- Covers the service window in the front of a robot's cast base. A loop of the cable harness bulges out through that window.
- Datum: centre of the window, on the front face.
- Window: 176 mm wide, 112 mm high.
- The face is flat for 118 mm to either side, 86 mm up and 92 mm down.
- Four M4 threads at 108.5 mm to either side and 55 mm up and down.
- A foam strip, 2 mm thick when squeezed, lies under the rim.
- Keep a depth of 60 mm free over the whole window, for the loop and its spare length.
- Coolant mist, chips, and knocks from a passing trolley.
- Fitters take it off with one hex key. 400 a year.

It is a deep box with no load, exposed to knocks and coolant, and needed in the same shape every time. That suits an injection moulding in PC-ABS, which is tough, with a 3 mm wall. All its features lie in the direction of opening, so a two-plate mould is enough.

The rim is 226 x 172 mm with 22 mm corners, which fits the flat face and surrounds the window. It is 72 mm high, so 69 mm are free inside. The walls lean in by 4 degrees and still clear the window at 60 mm depth.

The screws sit close to the side walls. Each has a 13 mm well that runs down to a pad 3 mm thick, so short screws do and a key reaches them from the front. The outer edge is rounded by 12 mm to shed knocks, and the inside corners are rounded too, so the plastic flows and does not crack there.

CAD program (CadQuery, mm):

```python
"""Base cover.

The origin is on the window's centre line, 2 mm out from the front face: the rim lies on z = 0, on the squeezed foam.
+z points away from the base, and +y up.
"""

import math
import cadquery as cq

COVER_PAD, COVER_HOLE, COVER_WELL, WELL_FOOT = 3, 5, 13, 1.2
WIDTH, HEIGHT, CORNER = 226, 172, 22
DEPTH, CROWN, DRAFT, WALL = 72, 12, 4, 3
SCREWS = (217, 110)


def mound(height, crown, inset=0):
    """An outline raised from a face with draft, its top edge rounded."""
    outline = (
        cq.Sketch()
        .rect(WIDTH - 2 * inset, HEIGHT - 2 * inset)
        .vertices()
        .fillet(CORNER - inset)
    )
    return (
        cq.Workplane("XY")
        .placeSketch(outline)
        .extrude(height, taper=DRAFT)
        .faces(">Z")
        .edges()
        .fillet(crown)
    )


def drum(d, level=0):
    """A round boss that widens by 1 degree as it rises."""
    r = d / 2
    top = r + DEPTH * math.tan(math.radians(1))
    return cq.Workplane(obj=cq.Solid.makeCone(r, top, DEPTH, cq.Vector(0, 0, level)))


def at_screws(body):
    """A copy of the body at each screw."""
    return (
        cq.Workplane("XY")
        .rarray(*SCREWS, 2, 2)
        .eachpoint(lambda loc: body.val().moved(loc), True)
    )


def cover_skin():
    """A cover's outer body, with a pad and a well for each screw."""
    screw_well = drum(COVER_WELL, COVER_PAD).faces("<Z").edges().fillet(WELL_FOOT)
    return mound(DEPTH, CROWN).cut(at_screws(screw_well))


def around_well(edge):
    """Whether an edge is where the wall around a well meets the room's sides or top."""
    p = edge.positionAt(0.5)
    distance = math.hypot(abs(p.x) - SCREWS[0] / 2, abs(p.y) - SCREWS[1] / 2)
    return p.z > COVER_PAD and distance < 11 and edge.geomType() != "LINE"


def cover_room():
    """The room under a cover. Its corners are rounded with half the wall."""
    return (
        mound(DEPTH - WALL, CROWN - WALL, WALL)
        .cut(at_screws(drum(COVER_WELL + 2 * WALL)))
        .edges()
        .filter(around_well)
        .fillet(WALL / 2)
    )


holes = (
    cq.Workplane("XY")
    .rarray(*SCREWS, 2, 2)
    .circle(COVER_HOLE / 2)
    .extrude(COVER_PAD)
)

result = cover_skin().cut(cover_room()).cut(holes)
```
